A drum shade's liner is a single rolled sheet of translucent PET, 0.5 mm thick, with an inside radius of 176.5 mm. Its two ends meet in an upright joint with a 0.4 mm gap. Design the piece that ties those ends together from the inside, so that the joint neither opens nor leaks a line of light. The shade is 254 mm high over its rims, and a fabric binding is tucked over each rim to a depth of 8 mm. Keep clear of both. The liner's own spring is the only load. A 60 W bulb warms the shade. It is fitted by hand, 300 a year.

Cut from the liner's own 0.5 mm PET, the strip passes light and moves with heat as the liner does, and offcuts are large enough to supply it.

It is 20 mm wide. Centred on the joint, that leaves 9.8 mm of glued lap on each side, which loads the glue in shear as the liner tries to spring open. It also covers the 0.4 mm gap completely.

Between the bindings there are 254 − 2 × 8 = 238 mm. The strip is 236 mm high, so each end stops 1 mm short and no fabric is trapped under it. It is laser cut flat and curved to a 176.5 mm outside radius, to lie against the liner without lifting at its edges.

The part in OpenSCAD (millimetres):

```openscad
// Seam strip.

$fn = 720;

SHADE_D = 356;
SHADE_H = 254;
BINDING_W = 8;
CLOTH_T = 0.5;
LINER_T = 0.5;
STRIP_W = 20;
COVER_R = SHADE_D / 2 - CLOTH_T;
LINER_R = COVER_R - CLOTH_T;
STRIP_H = SHADE_H - 2 * BINDING_W - 2;

// Degrees that a strip covers.
function wrap_angle(r, length) = length / r * 180 / PI;

r = LINER_R - LINER_T;
t = LINER_T;
h = STRIP_H;
length = STRIP_W;

arc = wrap_angle(r, length);

module strip() {
    rotate([0, 0, 180 - arc / 2])
        rotate_extrude(angle = arc)
            translate([r - t, 0])
                square([t, h]);
}

strip();
```
